- Carries one corner of a robot carriage's deck on a rail guide block, while a fixed cover stays over the rail.
- Datum: centre of the block's top face, 70 × 112, with four M8 threads on a 50 mm square.
- The deck's underside is 77.2 above, with 4 mm of levelling resin under it. Its two M12 holes lie 74 toward the track's middle and 28 to either side along the track.
- The cover's underside is 29 above the datum. It is open toward the middle, its edge 50 from the datum; its outer wall is 55 away on the other side.
- Load: 4 kN down from the deck; end buffers strike it lengthwise, each with 485 J over a stroke of 50 mm. A buffer's head is 35 across, its centre 5 above the datum and 4 toward the cover's outer wall.
- Welding dust settles on everything.
- Yearly need: 480.

The load has to leave the block sideways, under the cover, and then rise past its edge. That makes an L: a foot 22 thick on the block and an upright 40 thick toward the track's middle, 73.2 high in all.

The foot is the weak section. 4 kN at 74 mm is 296 N m, which over 116 × 22 gives 32 MPa. A sloped rib fills the inner corner.

The end buffers load the foot harder. 485 J over 50 mm is 9.7 kN on average and some 12 kN at the peak. That acts 78 mm to the side of the deck's screws, 936 N m, and bends the foot edgeways: 19 MPa over 22 × 116. It also acts 68 mm below the upright's top, 816 N m; if the foot took all of that as twist, it would see 50 MPa in shear. With the 32 MPa from the deck this comes to about 100 MPa, and common ductile iron yields at about 250.

At 480 a year a sand casting in ductile iron gives this shape with little milling: bottom, top and four screw seats. The sides keep 1.5° of draft. The upright stands at least 4 mm inside the cover's edge. The M8 seats are sunk to 16 mm, so the heads end 5 mm below the cover. Two M12 threads, 24 deep, take the deck. The 116 length overhangs the block by 2 mm at each end, so a buffer meets iron and not the block.

CAD program (OpenSCAD, mm):

```openscad
// Riser. Reaches from a guide block round the cover's lip up to the deck.

$fn = 96;
eps = 0.1;

PITCH = 1.75;  // M12, ISO 261, coarse
CORE = 10.2;   // M12, tap drill
CLEAR = 9;     // M8, ISO 273, medium
DRAFT = 1.5;
STOCK = 3;
BEAM_H = 150;
BEAM_LOW = 180;
BEAM_TOP = BEAM_LOW + BEAM_H;
SEAT_T = 11.8;
BED = 6;
SEAT_TOP = BEAM_TOP + BED + SEAT_T;
BLOCK_H = 55;
BLOCK_HOLES = 50;
DECK_T = 25;
DECK_TOP = 505;
DECK_LOW = DECK_TOP - DECK_T;
RISER_IN = -94;
RISER_NECK = -54;
RISER_OUT = 40;
RISER_L = 116;
RISER_FOOT = 22;
RISER_GRIP = 16;
CHOCK = 4;
RISER_H = DECK_LOW - CHOCK - SEAT_TOP - BLOCK_H;
RISER_SCREWS = [[-74, -28], [-74, 28]];

// Blind tapped hole: the thread, and under it the tap drill with its point.
module tap(d, depth) {
    floor_z = -depth - 3 * PITCH;
    rotate_extrude()
        polygon([
            [0, eps], [0, floor_z - CORE / 2 / tan(70)],
            [CORE / 2, floor_z], [CORE / 2, -depth],
            [d / 2, -depth], [d / 2, eps]
        ]);
}

// A cast block: its outline lies on the parting, z = 0, and leans in going up.
module drafted(x0, x1, length, radius, high) {
    lean = high * tan(DRAFT);
    hull()
        for (x = [x0 + radius, x1 - radius], y = [-1, 1])
            translate([x, y * (length / 2 - radius), 0])
                cylinder(r1 = radius, r2 = radius - lean, h = high);
}

module riser_form() {
    translate([0, 0, -STOCK]) {
        drafted(RISER_IN, RISER_OUT, RISER_L, 8, RISER_FOOT + STOCK);
        drafted(RISER_IN, RISER_NECK, RISER_L, 8, RISER_H + 2 * STOCK);
    }
    rotate([90, 0, 0])
        linear_extrude(80, center = true)
            polygon([
                [RISER_NECK - 5, RISER_FOOT - 2],
                [RISER_NECK + 9, RISER_FOOT - 2],
                [RISER_NECK - 5, RISER_FOOT + 12]
            ]);
}

difference() {
    riser_form();

    // Machined faces, bottom and top
    translate([-150, -100, -10]) cube([300, 200, 10]);
    translate([-150, -100, RISER_H]) cube([300, 200, 10]);

    // Counterbored screw holes in the foot
    for (i = [-1, 1], j = [-1, 1])
        translate([i * BLOCK_HOLES / 2, j * BLOCK_HOLES / 2, 0]) {
            translate([0, 0, RISER_GRIP]) cylinder(d = 15, h = 10);
            translate([0, 0, -eps]) cylinder(d = CLEAR, h = RISER_GRIP + 2 * eps);
        }

    // Deck screws
    for (p = RISER_SCREWS)
        translate([p[0], p[1], RISER_H]) tap(12, 24);
}
```
